- Job: in a car wash gantry, ties the end of an overhead rail to the top of a cross beam and carries the rail on it.
- Datum: the beam's centre line, on its top face; y points towards the rail.
- Beam: 100 square, with four upright sleeves of 12 bore at x = ±20, y = −15 and 35.
- Rail end: closed by a steel plate 130 wide, from y = 51.5 to 61.5, its top level with the beam.
- Behind the beam: the upright face of a steel bracket, 130 wide, from y = −51.5 to −57.5, its top edge also level with the beam. It must be tied in too.
- Load: 1.7 kN down at the rail end, and 15 kN pulling it away from the beam.
- Wet and soapy surroundings.
- 240 a year.

Three steel faces end at one level, so a flat plate over all of them is enough. It is laser cut from 6 mm S235, tumbled, and painted after welding.

It runs from y = −65.5 to 61.5. At the rail it ends flush with the end plate's face. At the back it stands 8 over the bracket, which leaves a ledge for a fillet weld underneath. At 138 wide it also overhangs the 130 wide parts by 4 on each side.

Four 11 mm holes take M10 bolts down through the beam's sleeves. The 15 kN pull is 3.8 kN a bolt if they share it in shear. In the plate the weakest section runs through two holes: (138 − 22) × 6 = 696 mm², so 22 MPa. Thickness is therefore set by welding and stiffness rather than strength. The corners are rounded to 3.

The model, in CadQuery:

```python
"""Saddle top."""

import cadquery as cq

SIDES = (-1, 1)  # left and right, or front and rear
CLEAR = {3: 3.2, 4: 4.5, 5: 5.5, 6: 6.6, 8: 9, 10: 11, 12: 13}  # ISO 273 clearance holes
TUBE = 100
SADDLE_W, SADDLE_T, SADDLE_LIP, SADDLE_SIDE_LIP = 130, 6, 8, 4
SADDLE_PLAY = 1.5  # beside the beam, for its tolerance of 0.8, the bend and the paint
SADDLE_BOLT_X, SADDLE_BOLT_Y = 20, (-15, 35, 85)  # two pairs pass through the beam, and one through the rail
RAIL_CAP_T = 10
SADDLE_IN = TUBE / 2 + SADDLE_PLAY
RAIL_START = SADDLE_IN + RAIL_CAP_T


def plate(width, length, thickness, corner, holes=(), middle=(0, 0)):
    """A flat plate on z = 0; holes are (x, y, diameter)."""
    part = (
        cq.Workplane("XY")
        .center(*middle)
        .rect(width, length)
        .extrude(thickness)
        .edges("|Z")
        .fillet(corner)
    )
    for x, y, d in holes:
        part = part.cut(cq.Workplane("XY").center(x, y).circle(d / 2).extrude(thickness))
    return part


SADDLE_HOLES = [(s * SADDLE_BOLT_X, y, CLEAR[10]) for y in SADDLE_BOLT_Y for s in SIDES]
BEAM_BOLTS = SADDLE_HOLES[:-2]


def make_saddle_top():
    """Lies on the beam and carries the rail; its lip stands over the saddle's face."""
    front = SADDLE_IN + SADDLE_T + SADDLE_LIP
    return plate(SADDLE_W + 2 * SADDLE_SIDE_LIP, front + RAIL_START, SADDLE_T, 3, BEAM_BOLTS, (0, (RAIL_START - front) / 2))


result = make_saddle_top()
```
